This plate holds a wiping membrane under the two seats of a cherry trough and comes off for washing. Datum: the trough's flat underside at z = 0, x forward, origin midway between the seats.

- Membrane: 2 mm silicone, 23 wide with round ends centred at y ±16.5, and a central opening of 15 (x) × 8 (y). It should be squeezed by about a fifth.
- Pits up to 11 mm fall from 14 mm holes at y ±16.5 and must pass.
- One M4 screw comes from above at the origin and reaches z = −7.
- Two pips on the trough, about 4.3 across, stand at x 13.7, y ±30.2 and end at z = −4. They should keep the plate from turning.
- When the trough tips, the plate's underside lands at z = −6.6 on a flat from x 7 to 15, 6 wide, with 140 N.
- Acid juice; 20,000 a year.

Grey iron, sand cast with its flat back on the parting, needs only one drilled and tapped hole. It is tinned all over against the juice and painted outside.

A cast key, 15 × 8 and 1.6 high, fits the membrane's opening and meets the trough metal to metal. That places the membrane and limits its squeeze to 0.4 of 2 mm. Below the key the plate is 5 mm thick, so its underside is at 6.6 as asked, and the M4 thread has the full 6.6 mm.

The outline is 29 mm wide and shifted 3 mm forward. Centred, it would end at 14.5, short of the landing flat's edge at 15. Shifted, the flat underside still reaches about 15.5 after draft and rounding. Its round ends pass just inside the pips. Alone, they leave the plate free to swing about 7° before it touches the pips, and then they overlap by only 0.3 mm, which casting tolerance can use up. So each end has a round-tipped ear, from x 4.5 to 10.5 and out to y ±33. Its front face stands about 1 mm behind the pip and stops the plate within about 2°, with an overlap of 2.9 mm. The ears are 4 mm thick, enough for the pips, which reach 2.4 mm below the plate's back. The pit holes widen from 15 to 16.6 mm downward, so pits don't jam.

The model, in FreeCAD:

```python
"""Membrane plate. Here z = 0 is its flat back, 1.6 mm below the trough's underside."""

import math

import FreeCAD as App
import Part
from FreeCAD import Vector

DRAFT = 2
M4 = 4
STATION = 16.5
STATIONS = [(0, STATION), (0, -STATION)]
PLATE_T, PLATE_W, PLATE_AHEAD, PLATE_HOLE = 5, 29, 3, 15
KEY_L, KEY_W, KEY_H = 15, 8, 1.6  # the plate's key places the membrane and limits its squeeze to a fifth
EAR_X, EAR_Y, EAR_W, EAR_T = 7.5, 33, 6, 4  # the ears stand behind the trough's pips and keep the plate from turning

O = Vector(0, 0, 0)
Y = Vector(0, 1, 0)
Z = Vector(0, 0, 1)


def drafted_bar(length, width, height, draft):
    """Bar along y that stands on z = 0, with its two long sides drafted."""
    foot = width / 2
    top = foot - height * math.tan(math.radians(draft))
    y = -length / 2
    profile = Part.makePolygon([
        Vector(-foot, y, 0),
        Vector(foot, y, 0),
        Vector(top, y, height),
        Vector(-top, y, height),
        Vector(-foot, y, 0),
    ])
    return Part.Face(profile).extrude(Vector(0, length, 0))


def hanging_slot(x, length, width, depth, draft, radius):
    """Drafted slot along y that hangs from z = 0, with its lower rim rounded."""
    r = width / 2
    r_end = r - depth * math.tan(math.radians(draft))
    end = Part.makeCone(r, r_end, depth, Vector(0, length / 2 - r, 0), Z, 180)
    bar = drafted_bar(length - width, width, depth, draft)
    slot = bar.multiFuse([end, end.rotated(O, Z, 180)]).removeSplitter()
    rim = [e for e in slot.Edges if e.CenterOfMass.z > depth - 0.001]
    slot = slot.makeFillet(radius, rim)
    return slot.rotated(O, Y, 180).translated(Vector(x, 0, 0))


def drafted_key(radius):
    """Key on z = 0 with round corners, drafted all around."""
    x, y = KEY_L / 2 - radius, KEY_W / 2 - radius
    r_top = radius - KEY_H * math.tan(math.radians(DRAFT))
    corner = Part.makeCone(radius, r_top, KEY_H, O, Z, 90)
    corners = [
        corner.rotated(O, Z, turn).translated(Vector(cx, cy, 0))
        for cx, cy, turn in [(x, y, 0), (-x, y, 90), (-x, -y, 180), (x, -y, 270)]
    ]
    across = drafted_bar(2 * y, KEY_L, KEY_H, DRAFT)
    along = drafted_bar(2 * x, KEY_W, KEY_H, DRAFT).rotated(O, Z, 90)
    return across.multiFuse([along] + corners).removeSplitter()


def plate_casting():
    plate = hanging_slot(PLATE_AHEAD, 2 * STATION + PLATE_W, PLATE_W, PLATE_T, 5, 1.5)
    holes = [
        Part.makeCone(PLATE_HOLE / 2 + 0.8, PLATE_HOLE / 2, PLATE_T, Vector(x, y, -PLATE_T))
        for x, y in STATIONS
    ]
    key = drafted_key(2)
    # One bar through the plate makes both ears
    ears = hanging_slot(EAR_X, 2 * EAR_Y, EAR_W, EAR_T, 5, 1)
    casting = plate.fuse(ears)
    for hole in holes:
        casting = casting.cut(hole)
    return casting.fuse(key)


bore = Part.makeCylinder(M4 / 2, PLATE_T + KEY_H + 2, Vector(0, 0, -PLATE_T - 1))
result = plate_casting().cut(bore).removeSplitter()
Part.show(result)
```
